A breaker must close once per command, even if the command is held. A paddle, loose on a release shaft, therefore drives that shaft through a pawl that lets go. Design the pawl. Origin at the shaft's centre, seen from the front; x right, z up, mm; paddle at rest.

The pawl turns on a Ø6 pin on the paddle at (26, −2). It pushes a 3 mm thick disc fixed to the shaft: radius 18 from −38° to −48°, then a step up to 20.5, which runs on to −90°. The paddle turns clockwise and needs 0.4 N m at the shaft.

The latch is free at 12°. By 18° the pawl must be off the step, thrown by a fixed round peg, Ø13, at (41.5, −7), which stands in the paddle's layer. A 5 N spring, 43 between hooks, pulls to a peg at (82, 11). Make 600 a year.

The pawl must hold firmly while it pushes, yet let go at a light touch. I settle that with the tip's position: it meets the step so that the push, about 21 N, passes only 0.4 mm from the pivot, on the side that presses the tip home. The load then neither throws the pawl out nor jams it in, and the 5 N spring does most of the holding.

The tip is rounded 0.8 and rests on the 18 mm land with 0.35 of play before the step. A bent finger leads to it from a hub of 6 mm radius.

The tail, 18 mm from the pivot at 45°, has a Ø3 hole for a pin. This pin carries the spring's hook and reaches into the peg's layer. It meets the peg at about 14°, after the latch is free, and by 18° has turned the pawl 8.5°, which just lifts the tip over the 2.5 mm step.

It is cut from 3 mm 16MnCr5, as thick as the disc, and case-hardened, because the tip then rides on the rim.

CAD program (build123d, mm):

```python
"""Anti-pumping pawl. The pin in its tail carries the spring, and runs onto the tripping peg.
The origin is its pivot, which lies at (26, -2) from the shaft's centre; y is up, and z points to the front."""

from math import acos, atan2, cos, degrees, radians, sin
from build123d import *

O = Vector(0, 0)


def polar(radius, angle, about=O):
    return about + Vector(radius * cos(radians(angle)), radius * sin(radians(angle)))


def heading(a, b):
    return degrees(atan2(b.Y - a.Y, b.X - a.X))


def layer(start, thickness):
    return start, start + thickness


def thick(span):
    return span[1] - span[0]


LUG_R = 4
LUG_HOLE = 3
DOG_Y = layer(20, 3)
DOG_R = (18, 20.5)
DOG_STEP = -48
PUMP_PIVOT, PUMP_HUB_R, PUMP_KNEE, PUMP_KNEE_R, PUMP_TIP_R, PUMP_PLAY = Vector(26, -2), 6, polar(22.5, -31), 2.5, 0.8, 0.35  # pivot and knee are places from the shaft's centre
PUMP_LUG = polar(18, 45)
POST_PIN = 6


def holes(places, diameter):
    with Locations(*places):
        Circle(diameter / 2, mode=Mode.SUBTRACT)


def arm(a, radius_a, b, radius_b, mode=Mode.ADD):
    """Two round ends and the tangents between them."""
    way, spread = heading(a, b), degrees(acos((radius_a - radius_b) / (b - a).length))
    left_a, right_a, left_b, right_b = [polar(r, way + s * spread, p) for p, r in ((a, radius_a), (b, radius_b)) for s in (1, -1)]
    add(Face(Wire([Edge.make_three_point_arc(left_a, polar(radius_a, way + 180, a), right_a), Edge.make_line(right_a, right_b),
                   Edge.make_three_point_arc(right_b, polar(radius_b, way, b), left_b), Edge.make_line(left_b, left_a)])), mode=mode)


def ease(sketch, inside, outside=0):
    """Rounds the sharp corners of a sketch's outline."""
    for radius, hollow in ((inside, True), (outside, False)):
        face = sketch.face()
        edges, sharp = face.outer_wire().order_edges(), []
        for a, b in zip(edges, edges[1:] + edges[:1]):
            corner, bend = a @ 1, (b % 0) - (a % 1)
            if bend.length > 0.35 and face.is_inside(corner + bend.normalized() * 0.05) != hollow:
                sharp.append(sketch.vertices().sort_by_distance(corner)[0])
        if radius and sharp:
            fillet(sharp, radius)


def spring_lug(place):
    arm(O, LUG_R, place, LUG_R)
    holes([place], LUG_HOLE)


tip = polar(PUMP_TIP_R + PUMP_PLAY, DOG_STEP + 90, polar(DOG_R[0] + PUMP_TIP_R, DOG_STEP)) - PUMP_PIVOT
knee = PUMP_KNEE - PUMP_PIVOT
with BuildPart() as piece:
    with BuildSketch() as blank:
        arm(O, PUMP_HUB_R, knee, PUMP_KNEE_R)
        arm(knee, PUMP_KNEE_R, tip, PUMP_TIP_R)
        spring_lug(PUMP_LUG)
        ease(blank, 1.5)
        holes([O], POST_PIN)
    extrude(amount=thick(DOG_Y))

result = piece.part
```
